A vehicle's drive wheel hangs between two uprights. This one holds the axle end away from the motor, and must come off from outside and below whenever the wheel is changed.

Datum: the axle's centre line and the axle's flange face.
- Axle: flange 95 mm across, six M5 threads on an 86 mm circle, the first level with the axle. A 69.85 mm spigot stands 3 mm proud.
- Frame above: flat underside 55.5 mm over the axle, with M8 threads 57 mm to each side, 10 mm out from the flange face. The wheel's way out, a channel 64 mm wide and 10 mm deep, crosses it centrally above the axle.
- Floor: 62.5 mm below the axle. Keep 12 mm clear.
- Load: up to 5.3 kN upward into the frame, or 0.4 kN away from it, with 1.5 kN along the axle.
- The other upright already fixes the axle's position.
- Low mass matters. Dry indoor use; 400 a year.

The main load is compression into the frame. The push along the axle adds 1.5 kN × 55.5 mm = 83 Nm of bending, about 9 MPa on 140 × 20 mm and 16 MPa on the two 38 mm lands that meet the frame beside its channel, so a plain 20 mm plate of 6061 is enough. It is milled from 25 mm plate on both faces. It is 140 mm wide and ends 15 mm above the floor, with 35 mm radii on its lower corners.

Two M8 bolts enter from below. Their counterbores run up through the plate and leave 25 mm under the frame, so short bolts do and no head hangs low. The 14 mm counterbores leave 3 mm of wall on each face.

The axle's spigot enters a 70 mm recess 4 mm deep with 0.15 mm of play. There are no dowels: the other upright locates the axle, and this plate must settle on both axle and frame before it is tightened. Six M5 heads sink 8 mm into the outer face.

CAD program (FreeCAD, mm):

```python
"""Far support. The axle's centre line is x = y = 0 and its flange face z = 0; y is up, z points outward."""

from math import cos, radians, sin
import FreeCAD as App
import Part
from FreeCAD import Vector

M5_CLEAR, M5_SEAT = 5.5, 10  # clearance hole, counterbore
M8_CLEAR, M8_SEAT = 9, 14
LEAD_IN = 0.5
WHEEL_D = 125
AXLE_Z = WHEEL_D / 2


def polar(radius, angle):
    return radius * cos(radians(angle)), radius * sin(radians(angle))


def circle_of(radius, count, start=0):
    return [polar(radius, start + 360 * k / count) for k in range(count)]


TRACTION_PILOT_D = 70  # 80-frame servo face
BASE_Z = 137
BASE_T = 19
SUPPORT_T = 20
SUPPORT_W = 140
SUPPORT_CORNER_R = 35
SUPPORT_TOP, SUPPORT_BOTTOM = BASE_Z - BASE_T - AXLE_Z, 15 - AXLE_Z
FAR_RECESS = 4
AXLE_SCREW_R = 43
AXLE_SCREWS = 6
AXLE_SEAT_DEPTH = 8
FAR_BOLT_X = (-57, 57)
FAR_BOLT_GRIP = 25
AXLE_SCREW_XY = circle_of(AXLE_SCREW_R, AXLE_SCREWS)


def recess(d, depth):
    """A flat-bottomed seat above z = 0 with a lead-in."""
    seat = Part.makeCylinder(d / 2, depth)
    return seat.fuse(Part.makeCone(d / 2 + LEAD_IN, d / 2, LEAD_IN))


def counterbore(clear, seat, seat_depth, length, start, direction):
    """A clearance hole of the given length with a screw-head seat at its start."""
    hole = Part.makeCylinder(clear / 2, length, start, direction)
    return hole.fuse(Part.makeCylinder(seat / 2, seat_depth, start, direction))


height = SUPPORT_TOP - SUPPORT_BOTTOM
plate = Part.makeBox(SUPPORT_W, height, SUPPORT_T, Vector(-SUPPORT_W / 2, SUPPORT_BOTTOM, 0))
corners = [e for e in plate.Edges if e.BoundBox.ZLength > SUPPORT_T / 2 and e.CenterOfMass.y < 0]
plate = plate.makeFillet(SUPPORT_CORNER_R, corners)

plate = plate.cut(recess(TRACTION_PILOT_D, FAR_RECESS))

for x, y in AXLE_SCREW_XY:
    plate = plate.cut(counterbore(M5_CLEAR, M5_SEAT, AXLE_SEAT_DEPTH, SUPPORT_T + 1,
                                  Vector(x, y, SUPPORT_T), Vector(0, 0, -1)))

for x in FAR_BOLT_X:
    plate = plate.cut(counterbore(M8_CLEAR, M8_SEAT, height - FAR_BOLT_GRIP, height + 1,
                                  Vector(x, SUPPORT_BOTTOM, SUPPORT_T / 2), Vector(0, 1, 0)))

result = plate
Part.show(result)
```
